Design the repeated sheet of a stepper motor's stator. The bare stack is also the motor's outer wall, in an 86 mm square frame. All positions are from the shaft's axis.

- Rotor: 48.0 mm diameter, 50 teeth with gaps 1.8 mm wide. Two phases must give 200 steps a turn. The air gap is 0.1 mm a side.
- End bells register in the bore.
- Four M4 tie screws pass through at (−24.4, 38.2) and its quarter turns.
- M6 screws with 10 mm heads lie along the corners, on a 69.6 mm square.
- Winding: eight coils. Each has nine rows of 0.95 mm wire at 0.97 mm pitch, up to five layers deep, over a 0.25 mm liner. A needle 1.8 mm wide lays them.

The field alternates at up to 1,250 Hz. We need 1,735,000 sheets a year.

At 1,250 Hz eddy loss decides the sheet: 0.35 mm M270-35A loses half as much as 0.5 mm. At this volume it is stamped, with four 2 mm pegs that lock it to the next sheet.

Eight poles stand 45° apart, which is 6.25 pitches of 7.2°. Each is thus a quarter tooth on from the last, and the step is 1.8°. Six teeth a pole add up to about 7.3 mm of iron, so the pole is 8 mm wide. The yoke must carry half its flux, 4 mm, and has 5.5 mm even between slot and tie hole.

The slot mouth of 2.6 mm passes the needle. Corners are scalloped at R5.5 about the M6 axes, which clears their heads. The finished bore is 48.2 mm; the die leaves 0.1 mm a side for honing the varnished stack. The notch, 2 mm wide on one side only, shows that each sheet lies a quarter turn on, which evens out the strip's thickness.

The part in FreeCAD (millimetres):

```python
"""Stator lamination."""

import math
import FreeCAD as App
import Part
from FreeCAD import Vector

FRAME = 86
HALF = FRAME / 2
MOUNT_SQUARE = 69.6
STATOR_SHEET = 0.35
SCALLOP_R, RIB_R = 5.5, 4.3
FLUTE_AT, FLUTE_R, FLUTE_DEPTH = 18, 2.5, 0.4
MARK_W, MARK_DEPTH = 2, 0.8  # on one side; each sheet lies a quarter turn on from the last
TIE_AT, TIE_HOLE = (-24.4, 38.2), 4.5
POLES, POLE_TEETH, POLE_W = 8, 6, 8
POLE_PITCH = 360 / POLES
BORE, YOKE, SHOE_BACK, SLOT_R, SLOT_MOUTH = 48.2, 36.5, 26.8, 0.75, 2.6
DIMPLE_D, DIMPLE_H = 2, 0.2  # half-sheared interlocks
STATOR_DIMPLE = (-TIE_AT[0], TIE_AT[1])
TEETH = 50
GAP_W = 1.8
GAP_DEPTH = 1.2
TOOTH_PITCH = 360 / TEETH


def turned(point, degrees):
    c, s = math.cos(math.radians(degrees)), math.sin(math.radians(degrees))
    return (point[0] * c - point[1] * s, point[0] * s + point[1] * c)


def four(point):
    return [turned(point, 90 * k) for k in range(4)]


def polar(shape, count, start=0):
    """Copies of a shape, evenly spaced round the Z axis."""
    return [shape.rotated(Vector(0, 0, 0), Vector(0, 0, 1), start + k * 360 / count) for k in range(count)]


def upright_edges(shape):
    return [e for e in shape.Edges if e.BoundBox.ZLength > STATOR_SHEET / 2]


def stack_outline():
    """The frame's square, its corners scalloped round the mounting screws."""
    side = MOUNT_SQUARE / 2 - SCALLOP_R
    outline = Part.makeBox(FRAME, FRAME, STATOR_SHEET, Vector(-HALF, -HALF, 0))
    outline = outline.cut(polar(Part.makeBox(HALF, HALF, STATOR_SHEET, Vector(side, side, 0)), 4))
    outline = outline.makeFillet(SCALLOP_R, [e for e in upright_edges(outline)
                                             if max(abs(e.CenterOfMass.x), abs(e.CenterOfMass.y)) < HALF - 1])
    return outline.makeFillet(RIB_R, [e for e in upright_edges(outline)
                                      if max(abs(e.CenterOfMass.x), abs(e.CenterOfMass.y)) > HALF - 0.1])


def winding_slots(lining=0.0):
    """The eight slots between poles, shoes and yoke, less a lining on poles and yoke."""
    half_pitch = math.radians(POLE_PITCH / 2)
    outer = YOKE - lining
    y = POLE_W / 2 + lining
    inner = (SHOE_BACK - y * math.sin(half_pitch)) / math.cos(half_pitch)
    points = [(inner, y), (outer, y), (outer, outer * math.tan(half_pitch)),
              turned((outer, -y), POLE_PITCH), turned((inner, -y), POLE_PITCH)]
    wire = Part.makePolygon([Vector(px, py, 0) for px, py in points + points[:1]])
    slot = Part.Face(wire).extrude(Vector(0, 0, STATOR_SHEET))
    if lining < SLOT_R:
        slot = slot.makeFillet(SLOT_R - lining, [e for e in upright_edges(slot)
                                                 if math.hypot(e.CenterOfMass.x, e.CenterOfMass.y) > outer])
    return polar(slot, POLES)


def stator_gaps():
    """Mouths of the gaps between the teeth of all poles."""
    ellipse = Part.Ellipse(Vector(0, 0, 0), GAP_DEPTH, GAP_W / 2).toShape()
    gap = Part.Face(Part.Wire(ellipse)).extrude(Vector(0, 0, STATOR_SHEET))
    gap = gap.rotated(Vector(0, 0, 0), Vector(0, 0, 1), 180).translated(Vector(BORE / 2, 0, 0))
    return [g for k in range(POLE_TEETH - 1)
            for g in polar(gap, POLES, (k - POLE_TEETH / 2 + 1) * TOOTH_PITCH)]


def stator_edge():
    flutes = []
    for x in (-FLUTE_AT, FLUTE_AT):
        flute = Part.makeCylinder(FLUTE_R, STATOR_SHEET, Vector(x, HALF + FLUTE_R - FLUTE_DEPTH, 0))
        flutes += polar(flute, 4)
    return stack_outline().cut(flutes)


def interlocks(points, sheet, end):
    """Pegs on the rear of a sheet, and the pits in its front that they were pushed from. A stack's end sheet is pierced there instead."""
    def studs(z, height):
        return [Part.makeCylinder(DIMPLE_D / 2, height, Vector(x, y, z)) for x, y in points]
    return ([], studs(0, sheet)) if end else (studs(sheet, DIMPLE_H), studs(0, DIMPLE_H))


end = False

edge, slots = stator_edge(), winding_slots()
pegs, pits = interlocks(four(STATOR_DIMPLE), STATOR_SHEET, end)

bore = Part.makeCylinder(BORE / 2, STATOR_SHEET)
mouth = Part.makeBox(2 * SLOT_MOUTH, SLOT_MOUTH, STATOR_SHEET,
                     Vector((BORE / 2 + SHOE_BACK) / 2 - SLOT_MOUTH, -SLOT_MOUTH / 2, 0))
ties = [Part.makeCylinder(TIE_HOLE / 2, STATOR_SHEET, Vector(x, y, 0)) for x, y in four(TIE_AT)]
mark = Part.makeBox(MARK_W, 2 * MARK_DEPTH, STATOR_SHEET, Vector(-MARK_W / 2, HALF - MARK_DEPTH, 0))

sheet = edge.cut(slots)
sheet = sheet.cut([bore] + polar(mouth, POLES, POLE_PITCH / 2) + stator_gaps())
sheet = sheet.cut(ties + [mark])
if pegs:
    sheet = sheet.fuse(pegs)
sheet = sheet.cut(pits)

result = sheet.removeSplitter()
Part.show(result)
```
